This link of a welding robot joins the roll joint to the wrist. Distances run along the roll axis from the roll joint's face, in mm.

- Root: four M8 on a 106 square, and two 6 mm pins 140 apart.
- The wrist axis crosses at 835. The wrist is 76 wide and bends ±133°.
- A gear unit drives it from each side. Units seat 48 from the middle, with a 58 mm pilot and eight M3 on a 66 circle.
- Two motors, 60 square, drive them by belt, with shafts 270 and 339 behind the wrist axis, on lines 10.5° off the roll axis. Each mounting plate takes four M4 on 82 x 44.
- A cover closes each belt in, on five M4. The motors' cables plug in inside the link, on a holder at each side; an M4 from outside holds each, at 409.
- A 20 mm torch cable comes through the root, leaves the link near 440 and enters the wrist from behind. It swings as the wrist bends.
- Tool: 6 kg, centred 255 beyond the wrist axis.
- Spatter. 50 a year. Weight loads every joint behind it.

The link must be light, hollow and closed round cables and motors, with accurate seats at its end. Sand-cast A356 suits that shape at 50 a year. Two cores form the inside, the fork's sides have 1.5° of draft, and the seats are milled from both sides.

From the root it narrows to a tube of about 55 mm outer radius with an 8 mm wall, wide enough for the cable with wires beside it. Pockets behind the root leave an 18 mm flange under the screws. Their inner edges lie 56.2 mm from the axis, so the bore's radius is 52 mm from the root as far as 65, which leaves a 4 mm wall. A bore that widened to 58 at the root would itself lie 56.2 mm from the axis 27 mm from the root, and a slight shift of the core would open the link to spatter.

The front is a fork with an 80 mm gap, which leaves the wrist 2 mm on each side. The gap runs 205 mm behind the wrist axis, so the torch cable can swing through it. Behind it the casting widens into a belly for the motors, with a 76 x 52 mm mouth opposite for the cable. Gear units and motors are fitted from the fork's outer sides, where belts can be reached.

The part in CadQuery (millimetres):

```python
"""Forearm. x runs along the roll axis; the root's face lies at x = 235, the wrist axis at x = 1070. J5 bends the wrist, J6 turns the tool."""

import math
import cadquery as cq

CLEAR = {4: 4.5, 8: 9}
DRAFT, LEAD_IN = 1.5, 0.5
FOREARM = 1070
J4_OUT = 215
DISC_T = 20
ROOT = J4_OUT + DISC_T
FOREARM_LINE = [(ROOT - 3, 86), (258, 86), (380, 56), (610, 54)]  # along, radius
FOREARM_BORE = [(ROOT - 3, 52), (300, 52), (380, 48), (610, 46)]  # leaves 4 mm to the screw pockets behind the root
FORK_R, FORK_FACE, FORK_GAP, FORK_DEPTH, FORK_SEAT, MOUTH_X = 43, 58, 80, 205, 48, 676  # the torch cable swings through the fork's gap
FORK_LINE = [(678, 116), (595, 57), (595, -57), (660, -57), (705, 0), (880, 0)]
FORK_ROOM = [(603, -48), (655, -48), (700, 8), *[(FOREARM - FORK_DEPTH - 8, z) for z in (8, 75)], (680, 107), (603, 52)]
BELT_SLOPE = 10.5
J5_BELT = 270
J6_BELT = 339
BELT_WAY = cq.Vector(-math.cos(math.radians(BELT_SLOPE)), 0, math.sin(math.radians(BELT_SLOPE)))
BELT_COVER_SCREWS = [(58, 27), (58, -25), (190, 27), (205, -24), (372, -52)]  # from the wrist: along the belt, toward the belly
PLUG_X = 650
PLUG_Z = 12
PLUG_SCREW = (-6, 0)


def teardrop(r, line, radius):
    """A circle about the wrist, and a chain of points that leaves it and comes back to it on tangents, anticlockwise."""

    def tangent(p, side):
        dx, dz = p[0] - FOREARM, p[1]
        angle = math.atan2(dz, dx) + side * math.acos(r / math.hypot(dx, dz))
        return (FOREARM + r * math.cos(angle), r * math.sin(angle))

    first, last = tangent(line[0], -1), tangent(line[-1], 1)
    points = [cq.Vector(x, z, 0) for x, z in (first, *line, last)]
    chain = cq.Wire.makePolygon(points)
    arc = cq.Edge.makeThreePointArc(points[-1], cq.Vector(FOREARM + r, 0, 0), points[0])
    face = cq.Face.makeFromWires(cq.Wire.assembleEdges([*chain.Edges(), arc]))
    corners = [v for v in face.Vertices() if v.Center().x < FOREARM - r]
    return face.fillet2D(radius, corners).outerWire()


def slab(wire, depth):
    """A side view (x, z), drafted both ways from y = 0."""
    end = wire.offset2D(-depth * math.tan(math.radians(DRAFT)), "intersection")[0].translate(cq.Vector(0, 0, depth))
    half = cq.Workplane(obj=cq.Solid.makeLoft([wire, end])).rotate((0, 0, 0), (1, 0, 0), 90)
    return half.union(half.mirror("XZ"))


def about_x(line):
    return (
        cq.Workplane("XY")
        .polyline([(line[0][0], 0), *line, (line[-1][0], 0)])
        .close()
        .revolve(360, (0, 0, 0), (1, 0, 0))
    )


def side_plane(side, x, y, z):
    """A place on a side of the forearm: z looks out, x runs along the roll axis."""
    return cq.Plane(origin=(x, y, z), xDir=(1, 0, 0), normal=(0, side, 0))


def belt_side(side, y, along=0):
    """A place on the fork's side (1: left, J6; -1: right, J5): z looks out, x runs along the belt from the wrist."""
    return cq.Plane(
        origin=(FOREARM + BELT_WAY.x * along, side * y, BELT_WAY.z * along),
        xDir=BELT_WAY.toTuple(),
        normal=(0, side, 0),
    )


def pocket(plane, w, h, radius, height):
    return cq.Workplane(plane).rect(w, h).extrude(height).edges("|Y").fillet(radius)


BELTS = {-1: J5_BELT, 1: J6_BELT}

forearm_skin = (
    about_x(FOREARM_LINE)
    .edges("%CIRCLE")
    .filter(lambda e: FOREARM_LINE[0][0] + 1 < e.Center().x < FOREARM_LINE[-1][0] - 1)
    .fillet(120)
    .union(slab(teardrop(FORK_R, FORK_LINE, 20), FORK_FACE + 3))
)

# The bore, the motors' room in the belly, and the mouth at which the torch cable comes out.
motor_room = (
    cq.Workplane("XZ", origin=(0, FORK_FACE - 8, 0))
    .polyline(FORK_ROOM)
    .close()
    .extrude(2 * (FORK_FACE - 8))
    .edges("|Y")
    .fillet(8)
)
mouth = (
    cq.Workplane("XY", origin=(MOUTH_X, 0, -90))
    .rect(76, 52)
    .extrude(110)
    .edges("|Z")
    .fillet(14)
)
forearm_room = about_x(FOREARM_BORE).union(motor_room).union(mouth)

fork_gap = (
    cq.Workplane("XY", origin=(FOREARM, 0, 0))
    .box(2 * FORK_DEPTH, FORK_GAP, 200)
    .edges("|Z")
    .fillet(12)
)

part = forearm_skin.cut(forearm_room).cut(fork_gap)

# seats
for side, belt in BELTS.items():
    part = part.cut(pocket(side_plane(side, 855, side * FORK_FACE, 30), 545, 200, 12, 6))
    part = part.cut(
        cq.Workplane(belt_side(side, FORK_SEAT)).circle(73 / 2).extrude(FORK_FACE - FORK_SEAT)
    )
    part = part.cut(
        cq.Workplane(belt_side(side, FORK_GAP / 2 - 1)).circle(58 / 2).extrude(FORK_SEAT - FORK_GAP / 2 + 1)
    )
    part = part.cut(
        cq.Solid.makeCone(
            58 / 2,
            58 / 2 + LEAD_IN,
            LEAD_IN,
            cq.Vector(FOREARM, side * (FORK_SEAT - LEAD_IN), 0),
            cq.Vector(0, side, 0),
        )
    )
    part = part.cut(pocket(belt_side(side, FORK_SEAT, belt), 68, 62, 6, FORK_FACE - FORK_SEAT))
    part = part.cut(pocket(side_plane(side, ROOT - 12, -side, 0), 24, 200, 10, 90))
    for z in (-67, 67):
        part = part.cut(pocket(side_plane(side, ROOT + 68, side * 44, z), 100, 64, 10, 40))

# root screws and dowels
root = cq.Workplane("YZ", origin=(ROOT, 0, 0))
part = part.cut(root.rarray(106, 106, 2, 2).circle(CLEAR[8] / 2).extrude(18))
for z in (-70, 70):
    part = part.cut(cq.Workplane("YZ", origin=(ROOT, 0, z)).circle(6 / 2).extrude(12))
    # the drill's point
    part = part.cut(
        cq.Solid.makeCone(6 / 2 - 0.1, 0, 0.29 * 6, cq.Vector(ROOT + 12, 0, z), cq.Vector(1, 0, 0))
    )

for side, belt in BELTS.items():
    case_screws = (
        cq.Workplane(belt_side(side, FORK_SEAT))
        .polarArray(66 / 2, 0, 360, 8)
        .circle(3 / 2)
        .extrude(-(FORK_SEAT - FORK_GAP / 2))
    )
    motor_plate_screws = (
        cq.Workplane(belt_side(side, FORK_FACE, belt))
        .rarray(82, 44, 2, 2)
        .circle(4 / 2)
        .extrude(-8)
    )
    belt_cover_screws = (
        cq.Workplane(belt_side(side, FORK_FACE))
        .pushPoints([(a, side * b) for a, b in BELT_COVER_SCREWS])
        .circle(4 / 2)
        .extrude(-13)
    )
    plug_screw = (
        cq.Workplane(side_plane(side, PLUG_X, -side * (FORK_FACE - 8), PLUG_Z))
        .pushPoints([PLUG_SCREW])
        .circle(CLEAR[4] / 2)
        .extrude(-8)
    )
    part = part.cut(case_screws).cut(motor_plate_screws).cut(belt_cover_screws).cut(plug_screw)

result = part
```
